Front plate of a switch drive's frame; 20,000 a year. Millimetres from the selector's axis, x right, y up.

- Selector hub 10.85 turns at (0, 0).
- M3 screws into pillars: (−39, ±28), (27, ±30.5).
- M3 screws from the front, 3 deep: solenoids, pulling 260 N, (5, ±34), (17, ±34); tie (−63.7, ±6).
- Follower pins 3.9 slide along y = 0, |x| 20 to 26.8, and stop there.
- Pins: 2.6 at (−14.5, 0); 3.9 at (−4.7, −33.7); riveted 4.0 at (−52, ±28.5).
- Lock bolt, 3 thick: x −45.5 to −40.5 and −37.5 to −33.6. When it locks, 8 N m on the key presses it along y with 240 N, at x −33.
- Tenon: x 33.5 to 36.5, |y| 6.
- Passing legs: the flag's, radius 34.4 to 37.6 about (−14.5, 0), ±16° from −x; the padlock slide's, x −47.2 to −43.8, y 6.2 to 8.6.
- Switch levers, 1.2 wide: y ±20.5, x −57.5 to −40; worked by the legs, y 0, x −52.5 to −50.1, and y 7.6, x −45.8 to −43.5.
- Tie's skirts: |y| 17.7 to 19.2, x −68 to −49.5.
- Moving behind the plate: links, 0.2 off, |y| up to 23.1 and, at the tie screws, 9 to 17.5; cam, 2 off, radius 33.
- Room: x −68 to 33.5 (40 where |y| < 20.5), |y| < 44.

Everything here is a hole or an edge in one plane, so the cheek is a blank of 2 mm DC01, pierced in a die and zinc plated.

Two millimetres hold only four turns of M3. The six threaded holes therefore get drawn collars, 5 mm wide and 1.3 mm deep on the back, which make 3.3 mm of thread. At that width they cannot be drawn: each takes 17.5 mm³ of steel, and its 2.8 mm bore, for a rolled thread, gives up 12.3 at most. Before the die is made they must come down to 4 mm wide, which takes 8.3; the model below still has them 5 mm wide. Pillar holes are 3.4 mm and simply clear their screws.

The 11 mm hole is the selector's bearing, with 0.15 mm of play. Two slots, 4.05 mm wide, guide the follower pins, and their ends are the stops.

A tongue 35 mm wide runs left to the tie screws. Beside it, slits 6.1 mm wide and open at the left let the switch levers rise and take the tie's skirts. Arms beyond them carry the riveted pins. On the right a lug of 34 mm surrounds the tenon's window. The lock bolt has close slots, with 0.15 mm each way along x and 0.1 mm along y, so the plate can take its side force, which acts along y. A curved window and a side bay clear the two legs and the levers that they work.

The part in CadQuery (millimetres):

```python
"""Front cheek."""

from math import cos, radians, sin
import cadquery as cq

PITCH = 26
BLOCK_W = 4 * PITCH
DRIVE_X = 2 * BLOCK_W
WALL = 2
THIN = 1.5
GAP = 0.1
EDGE_R = 0.5
CORNER_R = 1
ROTOR_SWING = 50
CRANK_R = 8
CRANK_X = CRANK_R * sin(radians(ROTOR_SWING / 2))
STROKE = 2 * CRANK_X
TIE_SCREWS = [(214.3, 6), (214.3, -6)]
TONGUE_Y = 17.5
LINK_PLAY = 0.15
NECK_SCREWS = [(226, 28.5), (226, -28.5)]  # riveted pins; here and in TIE_SCREWS x counts from 278 left of the selector
SHAFT_X = 278
HUB_D = 11
CHEEK_T = 2
CHEEK_X = (-47, 32.5)
FRONT_CHEEK_EDGE = ((-38, 23.6), (-56.5, 23.6), (-56.5, 33.5), (-11, 33.5), (-6, 40), (22.5, 40), (22.5, 35.2), (CHEEK_X[1], 35.2))  # its upper half
TONGUE_X, LEG_SLOT_ANGLE, THREAD_COLLAR = DRIVE_X + WALL + 3 * GAP - SHAFT_X, 19, 1.3  # the flag's leg passes through the tongue
PILLARS = [(x, s * y) for s in (1, -1) for x, y in ((-39, 28), (27, 30.5))]
STUD_D = 4
AXLE_D = STUD_D - GAP
BUTTRESS_X, BUTTRESS_Y, BUTTRESS_T, BUTTRESS_TENON = 33.5, 17, 3, 12
DWELL_R = 20
STOP_R = 34
STOP_ANGLE = 262
FLAG_X = -14.5
FLAG_PIVOT_D = 2.8
FLAG_LEG_R = (34.4, 37.4)
BOLT_X = -43
BOLT_W = 5
BOLT_T = 3
BOLT_TENON = (5.5, 9.4)
SLIDE_LEG_X, SLIDE_LEG_Y = (-4.2, -0.8), (6.2, 8.6)
COIL_X = 11
YOKE_SCREW_X = (-6, 6)
YOKE_SCREW_Y = 34
M3_CLEAR = 3.4
YOKE_SCREWS = [(COIL_X + x, s * YOKE_SCREW_Y) for s in (1, -1) for x in YOKE_SCREW_X]
CHEEK_THREADS = YOKE_SCREWS + [(x - SHAFT_X, y) for x, y in TIE_SCREWS]


def polar(radius, angle):
    return radius * cos(radians(angle)), radius * sin(radians(angle))


def block(x0, x1, y0, y1):
    """A block as thick as the cheek."""
    return cq.Workplane().box(x1 - x0, y1 - y0, CHEEK_T, centered=False).translate((x0, y0, 0))


def both_ways(*corners):
    """The corners of an upper half, followed by their mirror images below."""
    return (*corners, *[(x, -y) for x, y in corners[::-1]])


def sector(inner, outer, start, end):
    middle = (start + end) / 2
    return (
        cq.Workplane()
        .moveTo(*polar(inner, start))
        .lineTo(*polar(outer, start))
        .threePointArc(polar(outer, middle), polar(outer, end))
        .lineTo(*polar(inner, end))
        .threePointArc(polar(inner, middle), polar(inner, start))
        .close()
        .extrude(CHEEK_T)
    )


def buttress_lug():
    """The lug on the right, with the window for the tenon."""
    tenon, back = BUTTRESS_TENON / 2 + GAP, BUTTRESS_X + BUTTRESS_T
    lug = block(CHEEK_X[1] - 4, back + 3, -BUTTRESS_Y, BUTTRESS_Y).edges("|Z").fillet(2)
    return lug.cut(block(BUTTRESS_X - GAP, back, -tenon, tenon))


tongue = ((TONGUE_X, TONGUE_Y), (FRONT_CHEEK_EDGE[0][0], TONGUE_Y))
corners = both_ways(*tongue, *FRONT_CHEEK_EDGE)
outline = cq.Sketch().polygon([*corners, corners[0]]).vertices().fillet(CORNER_R)

cheek = (
    cq.Workplane()
    .placeSketch(outline)
    .extrude(CHEEK_T)
    .union(buttress_lug())
    .pushPoints([(0, 0)])
    .circle(HUB_D / 2)
    .cutBlind(CHEEK_T)
    # guides and end stops of the followers
    .pushPoints([(s * (DWELL_R + STROKE / 2), 0) for s in (1, -1)])
    .slot2D(STROKE - LINK_PLAY + AXLE_D + LINK_PLAY, AXLE_D + LINK_PLAY)
    .cutBlind(CHEEK_T)
    .pushPoints(PILLARS)
    .circle(M3_CLEAR / 2)
    .cutBlind(CHEEK_T)
)

collars = cq.Workplane().pushPoints(CHEEK_THREADS).circle((3 + CHEEK_T) / 2).extrude(-THREAD_COLLAR)
threads = (
    cq.Workplane(origin=(0, 0, -THREAD_COLLAR))
    .pushPoints(CHEEK_THREADS)
    .circle(3 / 2)  # M3
    .extrude(THREAD_COLLAR + CHEEK_T)
)
cheek = (
    cheek.union(collars)
    .cut(threads)
    .pushPoints([(FLAG_X, 0)])
    .circle(FLAG_PIVOT_D / 2)
    .cutBlind(CHEEK_T)
    .pushPoints([polar(STOP_R, STOP_ANGLE), *[(x - SHAFT_X, y) for x, y in NECK_SCREWS]])
    .circle(STUD_D / 2)
    .cutBlind(CHEEK_T)
)

for near, far in ((-BOLT_W / 2, BOLT_W / 2), BOLT_TENON):  # for the lock bolt's stem and tenon
    cheek = cheek.cut(
        block(BOLT_X + near - LINK_PLAY, BOLT_X + far + LINK_PLAY, -BOLT_T / 2 - GAP, BOLT_T / 2 + GAP)
    )

# for the legs of flag and padlock slide, and the levers that they work
flag_slot = sector(
    FLAG_LEG_R[0] - 0.4, FLAG_LEG_R[1] + THIN, 180 - LEG_SLOT_ANGLE, 180 + LEG_SLOT_ANGLE
).translate((FLAG_X, 0, 0))
slide_slot = (
    block(FLAG_X - FLAG_LEG_R[0], BOLT_X + SLIDE_LEG_X[1] + THIN, SLIDE_LEG_Y[0] - 0.4, SLIDE_LEG_Y[1] + 0.4)
    .edges("|Z")
    .fillet(EDGE_R)
)

result = cheek.cut(flag_slot).cut(slide_slot)
```
